In a swash-plate motor, springs must hold the piston shoes on a plate that leans 17° or 10.5°. The guide passes that force on while the plate's lean changes.

Datum: the centre of its ball, on the shaft axis, z towards the cylinder block.
- It slides along a 56 mm snout of the block; the block's body begins at z = 17.5.
- Nine springs, 7 mm across on a 32 mm radius, press on it at z = 11 with 54 N each.
- A retainer plate, 3.5 mm thick, leans with the swash plate. Its conical hole fits a sphere of 33.5 mm radius and touches it on a circle 6.75 mm below the centre, along the leaning axis.
- The swash plate leaves room down to z = −18.

It runs in oil at up to 2,100 rpm, with some rubbing at the cone. Quantity: 1,500 a year.

The retainer rubs on the ball all the time, so the guide is case-hardening steel 16MnCr5, turned, hardened, and ground on its sphere of 33.5 mm radius.

With the plate at 17° the touching circle reaches down to z = −16.0. The sphere therefore runs on to −16.5, where the wall is down to 1 mm; at the equator it is 5.4 mm. The 56.2 mm bore slides on the snout with 0.1 mm a side.

The springs reach out to 35.5 mm radius, which is wider than the ball there. A flange of 71 mm, 4 mm thick, carries them, with a 0.8 mm radius below. Its underside is at z = 7, which clears the leaning retainer by about 1.4 mm.

CAD program (CadQuery, mm):

```python
"""Ball guide."""

import math

import cadquery as cq

GUIDE_R = 33.5
GUIDE_TOP = 11
BLOCK_HUB_D = 56

GUIDE_FOOT, GUIDE_ROUND, GUIDE_BORE = -16.5, 0.8, BLOCK_HUB_D + 0.2
FLANGE_R, FLANGE_FOOT, FLANGE_CHAMFER = 71 / 2, GUIDE_TOP - 4, 0.5

foot_r = math.sqrt(GUIDE_R**2 - GUIDE_FOOT**2)
neck_r = math.sqrt(GUIDE_R**2 - FLANGE_FOOT**2)

result = (
    cq.Workplane("XZ")
    .moveTo(GUIDE_BORE / 2, GUIDE_FOOT)
    .lineTo(foot_r, GUIDE_FOOT)
    .threePointArc((GUIDE_R, 0), (neck_r, FLANGE_FOOT))
    .lineTo(FLANGE_R, FLANGE_FOOT)
    .lineTo(FLANGE_R, GUIDE_TOP - FLANGE_CHAMFER)
    .lineTo(FLANGE_R - FLANGE_CHAMFER, GUIDE_TOP)
    .lineTo(GUIDE_BORE / 2, GUIDE_TOP)
    .close()
    .revolve(360, (0, 0, 0), (0, 1, 0))
    # the corner between the ball and the flange
    .edges("%CIRCLE")
    .edges(cq.selectors.RadiusNthSelector(2))
    .fillet(GUIDE_ROUND)
)
```
